If a pipette's piston can lift in its carrier, the lost motion comes straight off the dose. This clip holds four pistons down on one side of a bar; a second clip serves the other side. Distances count from the bar's centre, heights from its flat top.

- Piston heads: 2.2 mm across, centred at 4.5, 13.5, 22.5 and 31.5 mm. They stand 0.2 mm above the bar, and each must be pressed separately.
- Screws: 2.2 mm, at 9 and 27 mm, 2.5 mm to one side of the piston row; their heads are 4.2 mm across.
- Hub at the centre: 6.2 mm across, rising above the bar.
- Room: the bar's top is 66 × 9.4 mm, with 3.2 mm free above it.
- Each seal pushes its piston up with 0.28 N, estimated, at every downstroke.
- Steam at 121 °C; the grip must not relax.
- 20,000 a year.

The difficulty is the short distance. Only about 3 mm lies between a screw head and the nearest piston. A straight finger of that length in 0.25 mm sheet, lifted 0.2 mm, would see 1.5 × 190,000 × 0.25 × 0.2 / 3.05² = 1,500 MPa and take a set.

So the spring is folded in its own plane. From each screw a 2.4 mm tongue crosses the bar and forks into two 1.8 mm fingers, which turn back over the heads. This spreads the bend over some 12 mm. Each head has its own finger, so small differences in head height don't leave one loose.

A band joins the two forks, so four pistons need one piece and two screws. The innermost finger passes the hub with 0.4 mm to spare.

The clip is stamped flat from stainless spring steel, with no bends to vary. The fingers run with the grain, and corners are rounded to 0.4 mm to limit stress there. The force on each head is still to be measured.

CAD program (build123d, mm):

```python
"""Head clip. Each spring finger presses one piston's head into its seat.

Its origin lies on the piston row, 18 mm from the bar's centre, at the height of the bar's flat top.
"""

from build123d import *

CUT = Mode.SUBTRACT
CLIP_T = 0.25
CLIP_CORNER = 0.4
CLIP_HOLES = [(-9, 2.5), (9, 2.5)]
CLEARANCE_D = 2.4


def clip_outline():
    """The clip's corners: from each screw a tongue crosses the bar and forks into two fingers, which turn back over the heads."""
    half = [(2.2, 2.4), (2.2, 0.4), (1.2, 0.4), (1.2, -2.8), (3.7, -2.8), (3.7, 0.8), (5.5, 0.8), (5.5, -4.6)]
    fork = [(-u, v) for u, v in half] + half[::-1]
    corners = [(x + u, v) for x, _ in CLIP_HOLES for u, v in fork]
    return [(corners[0][0], 4.6), *corners[1:-1], (corners[-1][0], 4.6)]


with BuildPart() as part:
    with BuildSketch() as outline:
        Polygon(*clip_outline(), align=None)
        fillet(outline.vertices(), CLIP_CORNER)
        with Locations(CLIP_HOLES):
            Circle(CLEARANCE_D / 2, mode=CUT)
    extrude(amount=CLIP_T)

result = part.part
```
